- Job: hold the fixed half of a floating electrical connector at the back of a robot's battery tray, so that the tray plugs itself in when pushed home.
- Datum: centre of the connector, in its mounting face. x runs forward, away from the tray; z is up.
- Connector: body 92 x 24 mm, reaching 20 mm behind the face; flange 124 x 30 mm on the tray's side; two M4 screws at y = ±54. The body needs 1 mm of float all round.
- Support: a steel frame tube, 25 mm wide, runs across above the tray. Its flat underside lies at z = 29, from x = -79 to -54.
- The tray's back wall stops at x = -22 and reaches up to z = 21.5. It must slide out toward -x.
- Load: about 30 N along x to part the connector.
- Indoors, under a floor-level hood. 20 a year.

The support lies on the tray's side of the connector's face, above the tray, so the bracket has to reach back over the tray's wall. One right-angled bend does it: an upright plate for the connector and a top leg that ends flush with the tube's far edge. The leg's underside is at z = 27, which leaves 5.5 mm over the tray.

It is laser-cut from 2 mm S235 and bent once. That steel welds straight to the tube along the full 130 mm width.

The window is 94 x 26 mm, the body plus its float. Two 5.4 mm holes take pressed-in M4 nuts, so the screws go in from the tray's side with no spanner behind. The plate runs down to z = -24 and leaves an 11 mm strip that closes the window.

The weakest place is level with the window's top, where two 18 mm strips remain. There 30 N x 13 mm over 24 mm³ gives 16 MPa.

The part in FreeCAD (millimetres):

```python
"""Dock bracket. It hangs from the rear bearer. Its origin is the middle of the connector, in the face toward the tray."""

import math
import FreeCAD as App
import Part
from FreeCAD import Vector

DECK_Z = 183.5
TAIL_X = -580
TUBE = 25
RAIL_Z = DECK_Z - 2 * TUBE  # the rails' underside
BEARER_X = (275, -290)
TRAY_X = TAIL_X - 0.5
TRAY_L = 335
TRAY_Z = 45
TRAY_T = 1.5
DOCK_Z = 83
DOCK_BODY = (92, 24)
DOCK_PITCH = 108
DOCK_GAP = 22
DOCK_PLAY = 2
DOCK_BRACKET_W, DOCK_BRACKET_T = 130, 2
CLINCH = {3: (4.2, 6.3, 1.5), 4: (5.4, 7.9, 2), 5: (6.4, 8.7, 2)}  # hole, body, height


def bend_radius(t):
    return max(t, 1)


def folded(corners, t):
    """The section of a bent sheet: one face runs through the corners, the metal lies to its left."""
    points = [Vector(x, 0, z) for x, z in corners]
    ways = [(b - a).normalize() for a, b in zip(points, points[1:])]
    left = lambda way: Vector(-way.z, 0, way.x)
    r = bend_radius(t)
    first, last = [Part.makeLine(p, p + left(way) * t) for p, way in ((points[0], ways[0]), (points[-1], ways[-1]))]
    sides = []
    for shift in (0, t):
        edges = []
        here = points[0] + left(ways[0]) * shift
        for corner, a, b in zip(points[1:], ways, ways[1:]):
            turn = math.atan2(a.x * b.z - a.z * b.x, a.dot(b))
            run = (r + t * (turn > 0)) * math.tan(abs(turn) / 2)
            start, end = corner - a * run + left(a) * shift, corner + b * run + left(b) * shift
            centre = corner - a * run + left(a) * (r + t if turn > 0 else -r)
            middle = centre + (a - b).normalize() * (start - centre).Length
            edges.append(Part.makeLine(here, start))
            edges.append(Part.Arc(start, middle, end).toShape())
            here = end
        edges.append(Part.makeLine(here, points[-1] + left(ways[-1]) * shift))
        sides.append(edges)
    return Part.Face(Part.Wire(sides[0] + [last] + sides[1][::-1] + [first]))


DOCK_SCREWS = [(s * DOCK_PITCH / 2, 0) for s in (-1, 1)]


def seat_dock(shape):
    """The cut-out of one half of the connector, with the holes of its clinch nuts."""
    width, height = DOCK_BODY[0] + DOCK_PLAY, DOCK_BODY[1] + DOCK_PLAY
    window = Part.makeBox(6, width, height, Vector(-3, -width / 2, -height / 2))
    window = window.makeFillet(2, [e for e in window.Edges if abs(e.Length - 6) < 1e-6])
    holes = [Part.makeCylinder(CLINCH[4][0] / 2, 6, Vector(-3, y, z), Vector(1, 0, 0)) for y, z in DOCK_SCREWS]
    return shape.cut([window] + holes)


t, top = DOCK_BRACKET_T, RAIL_Z + TUBE - TRAY_Z - TRAY_T - DOCK_Z
section = folded([(t, -DOCK_BODY[1]), (t, top), (BEARER_X[1] - TUBE / 2 - TRAY_X - TRAY_L - DOCK_GAP, top)], t)
section.translate(Vector(0, -DOCK_BRACKET_W / 2, 0))
bracket = section.extrude(Vector(0, DOCK_BRACKET_W, 0))
bracket = seat_dock(bracket)

result = bracket
Part.show(result)
```
